A mower's battery pack goes into its chassis from below. This door closes the bay, carries the pack and keeps water out. Datum: the middle of the bay's opening, on the chassis's flat underside, 70 mm above the ground.

- Opening: 45 mm along the mower, 122 mm across, corners 4 mm.
- Sponge gasket: 1.5 mm thick, 6 mm wide, round the opening; it seals when squeezed to 1 mm.
- Four blind 3.1 mm pilot holes, 11.5 mm deep, at 32 mm fore and aft, 36 mm to each side.
- Pack: 40 x 116 mm, 0.78 kg; its foot lies 1 mm below the datum. Shocks load the door with 40 N.
- Room: the tail's wall 47 mm behind and 86 mm to each side.
- Stones and a hose from below.
- Opened with a screwdriver. 20,000 a year.

The plate is 76 x 136 x 3 mm, which covers the gasket and puts the screws outside it, so they need no seals of their own. Round each screw hole stands a 1 mm spacer. It lands on the chassis and sets the gasket's squeeze, however hard the screws are turned.

On top is a rim 7 mm high. Outside, it enters the opening with 0.3 mm of play and centres the door. Inside, it holds the foot of the pack, which stands on the plate itself.

PP-GF30 is stiff, takes up almost no water and bears knocks from stones. The door is injection moulded. Rim and spacers all point up, so it leaves a plain two-part mould, and the flat sealing face is the parting plane.

CAD program (CadQuery, mm):

```python
"""Battery door, as it hangs in the mower: x forward, z up. z = 0 is the plate's upper face; the brief's datum lies at (-56, 0, 1)."""

import math
import cadquery as cq

DRAFT = 1
SIDES = (1, -1)  # left, right
CLEAR4 = 4.5
WALL = 3
BAY_X = -56
BAY_L = 45
BAY_W = 122
DOOR_SCREWS = [(BAY_X - 32, 36), (BAY_X + 32, 36)]
SQUEEZED = 1
DOOR_L = BAY_L + 31
DOOR_W = BAY_W + 14
RIM_H = 7


def both(points):
    return [(x, side * y) for x, y in points for side in SIDES]


def slope(degrees):
    return math.tan(math.radians(degrees))


def patch(length, width, r):
    return cq.Sketch().rect(length, width).vertices().fillet(r)


def door_outline():
    return patch(DOOR_L, DOOR_W, 8)


plate = (
    cq.Workplane("XY", origin=(BAY_X, 0, 0))
    .workplane(invert=True)
    .placeSketch(door_outline())
    .extrude(WALL, taper=2)
)

# the pack stands in this rim
rim = (
    cq.Workplane("XY", origin=(BAY_X, 0, 0))
    .placeSketch(patch(BAY_L - 0.6, BAY_W - 0.6, 3.7))
    .extrude(RIM_H, taper=DRAFT)
)
pocket = (
    cq.Workplane("XY", origin=(BAY_X, 0, RIM_H))
    .workplane(invert=True)
    .placeSketch(patch(BAY_L - 4.2, BAY_W - 4.8, 2))
    .extrude(RIM_H, taper=DRAFT)
)

# they set the gasket's squeeze
posts = (
    cq.Workplane("XY")
    .pushPoints(both(DOOR_SCREWS))
    .circle(6.8 / 2 + SQUEEZED * slope(DRAFT))
    .extrude(SQUEEZED, taper=DRAFT)
)

door = (
    plate.union(rim)
    .cut(pocket)
    .union(posts)
    .copyWorkplane(cq.Workplane("XY", origin=(0, 0, SQUEEZED)))
    .pushPoints(both(DOOR_SCREWS))
    .hole(CLEAR4)
)

result = door
```
